This piece holds the bearing that carries a drive wheel of a mobile robot, so that the gearbox shaft needn't. Taking the gearbox's front face as datum, the gearbox has a pilot 22 mm across and 2.5 high and four M3 threads, 7 deep, on a 28 mm circle; the 6805 bearing (25 × 37 × 7) starts 6.5 mm out; a motor bracket lies behind with four M4 screws on a 47 mm circle that reach in 5 mm, and a retaining cap in front has four M4 screws on the same circle that reach in 6.5 mm. The wheel's rim, 63 mm inside, turns round it and loads the bearing with about 82 N, 8 mm outside its middle. It works indoors near peroxide splashes, the bearing must be replaceable, weight low down is welcome, and 40 are needed a year.

Gearbox pilot and bearing must share one axis, so I bore both in one chucking. That makes it a turned part, in free-cutting steel, whose weight is welcome here; zinc plating keeps off rust. As drawn, though, the axis is missed: the 22.1 mm bore has 0.1 play on the pilot, so the gearbox can sit 0.05 off the bearing's axis, and the hub then forces its shaft sideways. That bore must become 22 H7, 22.021 at most after plating, which leaves a 22 mm pilot about 0.01 off.

The length is 13.5 mm, flush with the bearing. The seat is 37.02 mm, a sliding fit, so a worn bearing comes out once the cap is off. Behind it a 34.5 mm recess, 2.5 deep, leaves a shoulder for the outer ring and room for M3 button heads, 1.65 high, which bear on a 4 mm floor; a cap screw's head, 3 high, would strike the bearing. An M3 by 10 screw then reaches 6 mm into the gearbox's 7.

Bracket and cap screws share four through-tapped holes: 5 and 6.5 mm of thread fit in 13.5 without meeting. The outside is 56 mm, 3.5 clear of the rim, and leaves 2.5 mm outside the threads and 3 mm inside them.

The model, in OpenSCAD:

```openscad
// Bearing housing.

$fn = 96;

CLEAR_M3 = 3.4;  // clearance holes
LEAD_IN = 0.5;  // chamfer on bores and spigots
MOTOR_BOSS_D = 22;
MOTOR_PCD = 28;
BEARING_D = 37;
BEARING_W = 7;
HOUSING_D = 56;
HOUSING_WALL = 4;
HOUSING_RECESS_D = 34.5;
HOUSING_SHOULDER = 6.5;
HOUSING_PCD = 47;
HOUSING_L = HOUSING_SHOULDER + BEARING_W;
// the pilot has 0.1 play; the seat is H7: the outer ring slides in, and the cap shuts it in
HOUSING_PILOT_D = MOTOR_BOSS_D + 0.1;
HOUSING_SEAT_D = BEARING_D + 0.02;

eps = 0.01;


// Through holes in the housing.
module drill(d) {
    translate([0, 0, -eps])
        cylinder(d = d, h = HOUSING_L + 2 * eps);
}


module circle_of(pcd, count = 4, start = 45) {
    for (k = [0 : count - 1])
        rotate([0, 0, start + 360 * k / count])
            translate([pcd / 2, 0, 0])
                children();
}


// Half section, from the pilot's rim outwards and back down the bore.
module housing_profile() {
    polygon([
        [HOUSING_PILOT_D / 2 + LEAD_IN, 0],
        [HOUSING_D / 2 - LEAD_IN, 0],
        [HOUSING_D / 2, LEAD_IN],
        [HOUSING_D / 2, HOUSING_L - LEAD_IN],
        [HOUSING_D / 2 - LEAD_IN, HOUSING_L],
        [HOUSING_SEAT_D / 2 + LEAD_IN, HOUSING_L],
        [HOUSING_SEAT_D / 2, HOUSING_L - LEAD_IN],
        [HOUSING_SEAT_D / 2, HOUSING_SHOULDER],
        [HOUSING_RECESS_D / 2, HOUSING_SHOULDER],
        [HOUSING_RECESS_D / 2, HOUSING_WALL],
        [HOUSING_PILOT_D / 2, HOUSING_WALL],
        [HOUSING_PILOT_D / 2, LEAD_IN]
    ]);
}


module housing() {
    difference() {
        rotate_extrude() housing_profile();
        circle_of(MOTOR_PCD) drill(CLEAR_M3);
        circle_of(HOUSING_PCD) drill(4);
    }
}

housing();
```
